- Closes the bottom of a small hydraulic cylinder, guides its rod and ends the piston's downward stroke.
- Datum: underside, z up. Nothing may stand below it, as links swing there.
- Cylinder, of aluminium: M36 x 1.5 from z = 0, then a 34 mm bore up to a seat at z = 12.1, 31 mm bore above.
- Rod: 13.94 mm. To be housed: wiper 18 x 3 mm, lip seal 18 x 3 mm, bronze bush 20 x 4.5 mm.
- Return spring: 28.6 mm outside, 23.4 mm inside, 200 N. Its lower end sits at z = 3.
- The piston's 22.6 mm collar lands at z = 13.2 with 2.3 kN.
- Oil at 170 bar above; water and dirt below. −20 to 60 °C.
- Quantity: 1,500 a year.

Oil pushes the cap out with 17 MPa on the ring between the 34 mm bore and the rod, 755 mm², or 12.8 kN. The 5.3 mm thread, less its chamfer, carries that at about 50 MPa of shear, which 7075-T6 bears easily. The same alloy as the cylinder also grows with it in heat. It is turned with thread, spigot and bush seat in one chucking, so that the rod runs true, and then anodised.

Height is short, so the spring nests round the rod's guide instead of standing on it. Its groove runs from 22.7 to 29.3 mm and leaves a 3 mm floor. The boss inside holds, from below, wiper, lip seal and bush; the bush shuts the seal's open gland. The boss's end face is the stop, with 43 MPa on it.

An O-ring groove in the spigot seals the bore. Two 2.5 mm holes in the underside take a pin spanner, so nothing stands proud.

CAD program (CadQuery, mm):

```python
"""Lower cap. Its rim seats in the cylinder, and its boss ends the piston's downward stroke.

Heights are from the underside, but CAP_SEAT_Z and LOWER_CAP_Z count from a point 16.3 mm below it.
"""

from math import radians, tan
import cadquery as cq

ROD_CLEAR = 14.2
SPIGOT_PLAY = 0.05
CAP_THREAD = 36
CAP_BORE = 34
CAP_SEAT_Z = 28.4
SEAL_ANGLE = 30
ROOT_R = 0.5
GROOVE = {1: (1.4, 0.8), 1.5: (2.1, 1.2)}
LIP_SEAL_D = 18
GLAND_L = 3.5
WIPER_H = 3
ROD_BUSH_D = 20
LOWER_CAP_Z = 16.3
LOWER_THREAD_L, LOWER_RING_Z, LOWER_BOSS_Z = 5.3, 9, 13.2
LOWER_SEAL_Z, SPRING_FLOOR_Z = 4.9, 3
NEST_IN, NEST_OUT = 22.7, 29.3  # the spring's groove
LOWER_KEY_D, LOWER_KEY_R, LOWER_KEY_DEPTH = 2.5, 15.3, 2


def ring(inner_d, outer_d, z, height):
    return cq.Workplane("XY", origin=(0, 0, z)).circle(outer_d / 2).circle(inner_d / 2).extrude(height)


def oring_groove(bore, z, cord):
    """The groove from z upward, in a piece that seals in that bore."""
    width, depth = GROOVE[cord]
    return ring(bore - 2 * depth, bore + 1, z, width)


def land(d, z0, z1, first=0.0, last=0.0, angle=45):
    """A length of one diameter in a half section, with a chamfer at either end (negative in a bore)."""
    r, run = d / 2, 1 / tan(radians(angle))
    start = [(r - first, z0), (r, z0 + abs(first) * run)] if first else [(r, z0)]
    return start + ([(r, z1 - abs(last) * run), (r - last, z1)] if last else [(r, z1)])


LOWER_RIM_Z = CAP_SEAT_Z - LOWER_CAP_Z
LOWER_BUSH_Z = LOWER_SEAL_Z + GLAND_L
LOWER_OUTSIDE = (
    land(CAP_THREAD, 0, LOWER_THREAD_L, 0.6) + land(CAP_BORE - SPIGOT_PLAY, LOWER_THREAD_L + 1, LOWER_RIM_Z, 0, 0.3)
    + land(NEST_IN, LOWER_RIM_Z, LOWER_BOSS_Z, 0, 0.3)
)
LOWER_INSIDE = (
    land(LIP_SEAL_D, 0, WIPER_H, -0.3) + land(ROD_CLEAR, WIPER_H, LOWER_SEAL_Z)
    + land(LIP_SEAL_D, LOWER_SEAL_Z, LOWER_BUSH_Z, 0, -0.25, SEAL_ANGLE) + land(ROD_BUSH_D, LOWER_BUSH_Z, LOWER_BOSS_Z, 0, -0.2)
)

spring_groove = (
    ring(NEST_IN, NEST_OUT, SPRING_FLOOR_Z, LOWER_RIM_Z - SPRING_FLOOR_Z)
    .faces("<Z").edges().fillet(ROOT_R)
)
key_holes = (
    cq.Workplane("XY")
    .pushPoints([(side * LOWER_KEY_R, 0) for side in (-1, 1)])
    .circle(LOWER_KEY_D / 2)
    .extrude(LOWER_KEY_DEPTH)
)

result = (
    cq.Workplane("XZ")
    .polyline(LOWER_OUTSIDE + LOWER_INSIDE[::-1]).close()
    .revolve(360, (0, 0, 0), (0, 1, 0))
    .cut(oring_groove(CAP_BORE, LOWER_RING_Z, 1.5))
    .cut(spring_groove)
    .cut(key_holes)
)
```
